A round tail boom of 44 mm hangs under a wing whose flat underside lies 24 mm above the boom's axis, and something has to fill the space between them. Two M6 bolts pass upwards at 115 and 320 mm behind the wing's leading edge into a wing rib 24 mm wide; the tail's 64 N, acting 1,161 mm behind the rear bolt, presses or pulls there with up to about 430 N. At 208 mm two 3.5 mm cables rise through 14 mm holes in the boom's 1 mm wall, the wing's skin and the rib, and must not chafe. The aircraft works outdoors, and 50 pieces are needed a year.

The piece is a spacer with a hollow underside, and at 50 a year it isn't worth a mould. I print it in PA12 powder, which also lets me add the cable bush in the same piece.

The hollow has the boom's own 22 mm radius, so the bolts clamp on a bed and not on a line. At the crown 2 mm of nylon remains, and at the edges about 5.6 mm. The width is the rib's 24 mm, so the load goes straight up into it. The length is 239 mm, which carries the bed about 17 mm past each bolt.

The bush has an outside diameter of 13.6 mm for the 14 mm holes and a bore of 11 mm. It rises 8 mm above the saddle and dips into the boom, so it covers the cut edges of boom and skin.

CAD program (OpenSCAD, mm):

```openscad
// Boom saddle.

$fn = 128;

SKIN = 1;
WING_Z = 562;
SPAR_Y = 115;
BOOM_Z = 537;
BOOM = 44;
BOOM_BOLTS = [SPAR_Y, 320];
BOOM_LEAD = 14;
BOOM_LEAD_Y = 208;
BOOM_RIB = 24;

top = WING_Z - SKIN - BOOM_Z;

module saddle() {
    difference() {
        translate([0, 0, top - 8])
            linear_extrude(8)
                hull()
                    for (y = [BOOM_BOLTS[0] - 5, BOOM_BOLTS[1] + 5])
                        translate([0, y]) circle(d = BOOM_RIB);
        rotate([-90, 0, 0]) cylinder(d = BOOM, h = 400);
    }
}

module boom_saddle() {
    difference() {
        union() {
            saddle();
            // bush for the leads, through boom and rib
            translate([0, BOOM_LEAD_Y, BOOM / 2 - 3])
                cylinder(d = BOOM_LEAD - 0.4, h = 13);
        }
        for (hole = [[BOOM_BOLTS[0], 6.6], [BOOM_BOLTS[1], 6.6], [BOOM_LEAD_Y, BOOM_LEAD - 3]])
            translate([0, hole[0], 0]) cylinder(d = hole[1], h = 2 * top);
    }
}

boom_saddle();
```
